- Guards three cables in an open tray, on the short way from a connector to a cable clamp, against dropped tools and snagging. It has to come off for service.
- Datum: the connector's back face, on its centre line, on the tray's floor; x across, y toward the clamp, z up.
- The clamp begins at y 119.
- The tray's side walls are at x −36 and x 30.
- The cables fill x −14 to x 18, up to z 18.
- Two posts with M4 threads stand in the tray at x −20, y 23 and 98; their tops are at z 26.
- Static, indoors, no load beyond a hand leaning on it.
- 150 a year.

A small channel turned upside down covers the cables on three sides. Laser-cut and folded from 2 mm galvanised sheet, it needs no tool and no paint, and is stiff enough to lean on.

It is 114 mm long, from y 2 to y 116, so it clears both the connector and the clamp. The 56 mm width fits between the tray's walls with at least 2 mm to spare. It is 28 mm high outside. The side walls then just reach the floor while the top rests on the posts at z 26, 8 mm above the cables.

Two M4 screws hold it, through 4.5 mm holes over the posts. The posts stand beside the cables, so the holes come only 6 mm from the inside of one wall. That is close enough to the bend to pull them out of round, so they are drilled after folding.

CAD program (CadQuery, mm):

```python
"""Duct lid. x and z are from the connector's centre line and the tray's floor; y is 522 more than from the connector's back face."""

import cadquery as cq

CLEARANCE = {3: 3.4, 4: 4.5, 5: 5.5, 6: 6.6, 8: 9.0}
SHEET = 2
LID_SPAN, LID_W, LID_POST, LID_POSTS = (524, 638), 56, 28, ((-20, 545), (-20, 620))


def channel(width, height, radius):
    """A block over the lid's span, with its two long top edges rounded."""
    return (
        cq.Workplane("XY", origin=(0, LID_SPAN[0], 0))
        .box(width, LID_SPAN[1] - LID_SPAN[0], height, centered=(True, False, False))
        .faces(">Z")
        .edges("|Y")
        .fillet(radius)
    )


# The bends' inside radius is one thickness
lid = (
    channel(LID_W, LID_POST, 2 * SHEET)
    .cut(channel(LID_W - 2 * SHEET, LID_POST - SHEET, SHEET))
    .faces(">Z")
    .workplane(origin=(0, 0, LID_POST))
    .pushPoints(LID_POSTS)
    .hole(CLEARANCE[4], SHEET)
)

result = lid
```
